On a leg exerciser, the tube beside the calf has to be joined to a 6 mm aluminium arm that lies much nearer the machine's middle. Taking the arm's lower pivot as datum, the Ø16 tube runs 158 mm above it, 55.6 mm outboard of the arm's outer face, and ends 46 mm beyond it. The arm offers a flat land from 81 to 134 mm above the pivot. Between tube and arm, 37.5 mm beyond and 165 mm above the pivot, sits the ankle's shoulder bolt with an Ø18 head, which must come out sideways with a bent key: keep 40 mm free there. The worst load is 790 N on the line from the pivot to the knee, 533 mm back at the tube's height. Two hundred are needed a year.

The ankle bolt sits just where a straight block would stand. So the holder stands on the arm below the bolt and leans out over it, leaving 44 mm free beneath the tube.

The tube's seat is about 30 mm deep. It takes 790 N × 156 mm = 123 N m, which gives a peak pressure of 123,000 / 2,400 mm³ = 51 MPa, fine for 6061. Around the bore 3.6 mm is left below and 4.4 mm above, and a 4 mm pin hole from below secures the tube.

At the arm, the load passes 110 mm from the joint's middle. Two 5 mm dowels, 26 mm apart, take the 87 N m and the thrust, up to 3.7 kN or 190 MPa in shear. The outboard offset also tips the holder, and its two M6 screws, tapped 16 mm deep, hold that with about 1.4 kN each.

The outline is an oval with end radii of 18 and 16 mm, and the top slopes down to the arm with a 15 mm rounding. All of it is milled from bar.

The model, in CadQuery:

```python
"""Near tube holder. An oval, cranked outward from the arm (z = 0) to the calf tube.

The origin lies on the arm's outer face, 34 mm beyond the arm's lower pivot and 158 mm above it, level with the tube's axis.
x runs along the tube, away from the knee, y up and z outward.
"""

import math
import cadquery as cq

CALF_Y = 128
SIDE_Y = 65
BUSH_FLANGE_T = 1
ARM_PLAY = 0.4
ARM_T, ARM_Y = 6, SIDE_Y + ARM_PLAY + BUSH_FLANGE_T
HOLDER_HEAD, HOLDER_HEAD_R, HOLDER_TAIL, HOLDER_TAIL_R = 11, 18, -61, 16  # from the tube's axis
HOLDER_H, HOLDER_CREASE, HOLDER_BLEND, HOLDER_TIP_H = 68, -12, 15, 17
HOLDER_SEAT, HOLDER_UNDER, HOLDER_UNDER_H, HOLDER_UNDER_R = -24, -10, 44, 5
HOLDER_BORE_END, HOLDER_PIN_X, HOLDER_LEAD_IN = 12, 4, 0.8
HOLDER_SCREWS, HOLDER_DOWELS = [(0, -54), (0, -32)], [(8, -68), (9, -42)]
HOLDER_TUBE_Z = CALF_Y - ARM_Y - ARM_T
TUBE_D = 16
CROSS_PIN_D = 4
PITCH = {2: 0.4, 2.5: 0.45, 3: 0.5, 4: 0.7, 5: 0.8, 6: 1}


def spun(*profile):
    """A round solid about z from its (radius, height) outline."""
    return cq.Workplane("XZ").polyline(profile).close().revolve(360, (0, 0, 0), (0, 1, 0))


def drill_point(d):
    return d / 2 / math.tan(math.radians(59))


def bored(d, depth, lead):
    """Flat-bottomed or through, with a lead-in where something is put into it."""
    return spun((0, 0), (d / 2 + lead, 0), (d / 2, lead), (d / 2, depth), (0, depth))


def drilled(d, depth, lead=0):
    mouth = [(d / 2 + lead, 0)] if lead else []
    return spun((0, 0), *mouth, (d / 2, lead), (d / 2, depth), (0, depth + drill_point(d)))


def tapped(size, depth):
    """Blind, drilled three pitches past the thread."""
    core, floor = size - PITCH[size], depth + 3 * PITCH[size]
    return spun(
        (0, 0), (size / 2, 0), (size / 2, depth), (core / 2, depth), (core / 2, floor), (0, floor + drill_point(core))
    )


HOLDER_TIP, HOLDER_TOP = HOLDER_TAIL - HOLDER_TAIL_R, HOLDER_HEAD + HOLDER_HEAD_R


def holder_outline():
    lean = math.asin((HOLDER_HEAD_R - HOLDER_TAIL_R) / (HOLDER_HEAD - HOLDER_TAIL))
    edge = lambda s, y, r: (s * r * math.cos(lean), y - r * math.sin(lean))
    return (
        cq.Workplane("XY")
        .moveTo(*edge(1, HOLDER_HEAD, HOLDER_HEAD_R))
        .threePointArc((0, HOLDER_TOP), edge(-1, HOLDER_HEAD, HOLDER_HEAD_R))
        .lineTo(*edge(-1, HOLDER_TAIL, HOLDER_TAIL_R))
        .threePointArc((0, HOLDER_TIP), edge(1, HOLDER_TAIL, HOLDER_TAIL_R))
        .close()
    )


rise = (HOLDER_H - HOLDER_TIP_H) / (HOLDER_CREASE - HOLDER_TIP)
crank = cq.Workplane("YZ").workplane(offset=-2 * HOLDER_HEAD_R)
above = (
    crank.polyline([(HOLDER_TIP - 1, HOLDER_TIP_H - rise), (HOLDER_CREASE, HOLDER_H), (HOLDER_TIP - 1, HOLDER_H)])
    .close()
    .extrude(4 * HOLDER_HEAD_R)
)
under = (
    crank.polyline(
        [(HOLDER_SEAT, 0), (HOLDER_TOP + 1, 0), (HOLDER_TOP + 1, HOLDER_UNDER_H), (HOLDER_UNDER, HOLDER_UNDER_H)]
    )
    .close()
    .extrude(4 * HOLDER_HEAD_R)
    .edges("|X").edges(">Z").edges("<Y")
    .fillet(HOLDER_UNDER_R)
)

holder = holder_outline().extrude(HOLDER_H).cut(above).cut(under)
holder = holder.edges("|X").edges(">Z").fillet(HOLDER_BLEND)

tube_bore = bored(TUBE_D, HOLDER_HEAD_R + HOLDER_BORE_END, HOLDER_LEAD_IN).rotate((0, 0, 0), (0, 1, 0), 90)
holder = holder.cut(tube_bore.translate((-HOLDER_HEAD_R, 0, HOLDER_TUBE_Z)))
holder = holder.cut(drilled(CROSS_PIN_D, 22).translate((HOLDER_PIN_X, 0, HOLDER_UNDER_H)))
for x, y in HOLDER_SCREWS:
    holder = holder.cut(tapped(6, 16).translate((x, y, 0)))
for x, y in HOLDER_DOWELS:
    holder = holder.cut(drilled(5, 12, 0.3).translate((x, y, 0)))

result = holder
```
